- Needed: 20,000 a year, one for each enclosure cover, to keep out dust and water jets (IP65).
- The cover comes off whenever the switch inside is operated, so the seal must recover each time.
- It sits in the cover's groove, an elongated octagon. Measured from the cover's centre, the groove runs from 103.1 to 108.3 mm in x and from 153.1 to 158.3 mm in y at its floor. The corners are cut at 45 degrees, by 37.1 mm on the inner line and 40.2 mm on the outer.
- The groove is 7.5 mm deep. A tongue on the box, 2.8 mm wide at its tip, enters it by 4.5 mm; a hard stop fixes that depth.
- The seal hangs upside down while the cover is handled.

A hard stop leaves 3 mm between tongue and groove floor, so only the seal's height decides how far it is pressed. I make it 4.5 mm high. That gives a squeeze of one third, enough to follow an uneven rim while leaving the foam well short of solid, so that it can recover after each opening.

The material is polyurethane foam, in one endless loop without a joint. It is bonded to the groove's floor, because the cover is carried about with the seal facing down.

The loop follows the octagon and is 5.1 mm wide, 0.1 mm inside the nominal groove on each side. The two edges toward the tongue are rounded to 1.5 mm. The pressed foam can bulge into those corners and into the space beside the tongue.

The model, in build123d:

```python
"""Cover seal."""

from math import sqrt
from build123d import *

DRAFT = 0.6
HALF_X = 110
HALF_Y = 160
LONGER = HALF_Y - HALF_X
RIM, RIM_CHAMFER = 102, 36.5
GROOVE = 103.1
GROOVE_W = 5.3
SEAL_H = 4.5
CUT = Mode.SUBTRACT
FLAT = [Plane.XY]


def grow(outline, start, end, draft=DRAFT, mode=Mode.ADD, on=FLAT):
    """Extrudes a sketch from start to end on each plane, narrowing by the draft."""
    solid = extrude(outline, abs(end - start), dir=(0, 0, 1), taper=draft, mode=Mode.PRIVATE)
    solid = solid if end > start else solid.mirror(Plane.XY)
    add([plane.offset(start) * solid for plane in on], mode=mode)


def prism(points, start, end, flips=((1, 1),), **how):
    """A polygon and its mirror images."""
    with BuildSketch(mode=Mode.PRIVATE) as plan:
        for i, j in flips:
            corners = [(i * x, j * y) for x, y in points]
            turn = sum(a[0] * b[1] - a[1] * b[0] for a, b in zip(corners, corners[1:] + corners[:1]))
            Polygon(corners if turn > 0 else corners[::-1], align=None)
    grow(plan.sketch, start, end, **how)


def octagon(half, chamfer=None):
    """Parallel to the rim, unless a chamfer is given."""
    c, y = chamfer or RIM_CHAMFER + (half - RIM) * (2 - sqrt(2)), half + LONGER
    side = [(half - c, -y), (half, c - y), (half, y - c), (half - c, y)]
    return side + [(-u, -v) for u, v in side]


with BuildPart() as seal:
    prism(octagon(GROOVE + GROOVE_W - 0.1), 0, SEAL_H, draft=0)
    prism(octagon(GROOVE + 0.1), 0, SEAL_H, draft=0, mode=CUT)
    fillet(seal.edges().group_by(Axis.Z)[-1], 1.5)

result = seal.part
```
